A swivelling hose arm on a washing robot turns on this part, and the water flows down through it at 4 bar. The datum is the top of a 1.2 mm sheet cap with a 32.3 mm hole. Directly under the cap is a water block with an M20 × 1.5 thread, 15 mm deep, and round its mouth a recess 27.5 mm across and 1.8 mm deep for a 22 × 2.5 mm O-ring. The cap must be clamped. The arm's two bearings, 17 × 30 × 7 mm, have their centres 66.5 and 105.5 mm up, and slide on from above in a hub 36 mm across, whose lower end is 62 mm up and must turn freely. A rotary union with a male G1/8 thread goes on top, at 112 mm. A hand on the arm gives 62 N m. 150 a year.

Spindle, pipe and clamp for the cap can be one turned piece. I use 6061, which resists the wash water.

The 17 mm bearing seat is the weakest section. With the 8.8 mm bore it has a modulus of 448 mm³, so 62 N m gives 138 MPa, against about 240 MPa yield. The bore is no larger than the G1/8 thread at the top needs.

The foot reaches 13 mm down and is threaded M20 × 1.5 over its lower 9 mm. Above it a 32 mm boss reaches 1.1 mm into the cap's hole and presses the O-ring down to about 1.9 mm. A 42 mm flange clamps the cap, with flats 36 mm apart for a spanner.

The neck is 26 mm, then widens to a 36 mm collar just below the lower bearing, which shields it from spray. A 20 mm shoulder carries the inner ring, and a circlip groove above the upper bearing keeps the arm on.

The model, in build123d:

```python
"""Post. Hollow spindle: the water runs down its bore, the arm turns on its two bearing seats."""

from build123d import *

THIN = 1.2
CHAMFER = 0.5  # lead-in on shafts and bores
SLIDE = 0.01
B6903 = (17, 30, 7, 21.2)
CIRCLIP = {12: (11.5, 1, 1.8, 3.3, 3.4, 3.3), 15: (14.3, 1, 2.2, 3.6, 3.4, 3.3), 17: (16.2, 1, 2.3, 3.8, 3.4, 3.3), 20: (19, 1.2, 2.6, 4, 4, 3.6)}  # DIN 471: groove, thickness, ring width, height and width of a lug, gap
G18 = (9.728, 0.907)
M20F = (20, 1.5)
CAP_Z = 270
POST_D, POST_FLANGE, POST_FLATS, POST_SPIGOT, POST_BORE = 26, 42, 36, 13, 8.8
POST_BOSS = (32, THIN - 0.1)  # diameter and height: it reaches through the cap to the O-ring
ARM_HUB_D, ARM_HUB_Z, ARM_HUB_L = 36, 332, 48
POST_TOP = ARM_HUB_Z + ARM_HUB_L + 2
UP = (Align.CENTER, Align.CENTER, Align.MIN)


def outline(points, plane=Plane.XY):
    """A closed polygon as a sketch that faces along the plane's normal."""
    area = sum(a[0] * b[1] - a[1] * b[0] for a, b in zip(points, [*points[1:], points[0]]))
    with BuildSketch(plane) as sketch:
        Polygon(*(points if area > 0 else points[::-1]), align=None)
    return sketch.sketch


def half_section(start, outside, inside=(), lead=CHAMFER):
    """The sketch of a turned piece. outside and inside are steps (diameter, up to z) from z = start; a step with a third word (groove, thread, drilled) stays sharp. Outer corners get a lead-in."""
    def stairs(steps):
        lows = [start, *(step[1] for step in steps)]
        sharp = {z for low, step in zip(lows, steps) if len(step) > 2 for z in (low, step[1])}
        return [(Vector(step[0] / 2, z), z in sharp) for low, step in zip(lows, steps) for z in (low, step[1])]
    loop, points = stairs(outside) + stairs(inside or [(0, outside[-1][1])])[::-1], []
    for k, (point, sharp) in enumerate(loop):
        before, after = point - loop[k - 1][0], loop[(k + 1) % len(loop)][0] - point
        size = min(lead, before.length / 2.5, after.length / 2.5)
        broken = lead and point.X and not sharp and before.cross(after).Z > 0
        points += [point - before.normalized() * size, point + after.normalized() * size] if broken else [point]
    return outline([(p.X, p.Y) for p in points], Plane.XZ)


def clip_groove(d, z):
    """The step of a DIN 471 groove that begins at z."""
    return CIRCLIP[d][0], z + CIRCLIP[d][1] + 0.1, "groove"


POST_COLLAR = ARM_HUB_Z - CAP_Z - 1
POST_RELIEF, POST_NECK = (17.6, -POST_BOSS[1] - 3, -POST_BOSS[1]), (POST_D, 5, POST_COLLAR - 12)  # diameter, from, to

collar, top = POST_COLLAR, POST_TOP - CAP_Z
groove, seat = collar + ARM_HUB_L, B6903[0] - SLIDE
with BuildPart() as post:
    revolve(half_section(-POST_SPIGOT, [(M20F[0], POST_RELIEF[1]), (*POST_RELIEF[::2], "groove"), (POST_BOSS[0], 0), (POST_FLANGE, POST_NECK[1]), (*POST_NECK[::2], "groove"), (ARM_HUB_D, collar), (20, collar + 2), (seat, groove), clip_groove(B6903[0], groove), (seat, top)],
                         [(POST_BORE, top - 9, "drilled"), (G18[0], top, "thread")]), Axis.Z)
    with GridLocations(POST_FLATS + 10, 0, 2, 1):  # spanner flats
        Box(10, POST_FLANGE, POST_NECK[1], align=UP, mode=Mode.SUBTRACT)

result = post.part
```
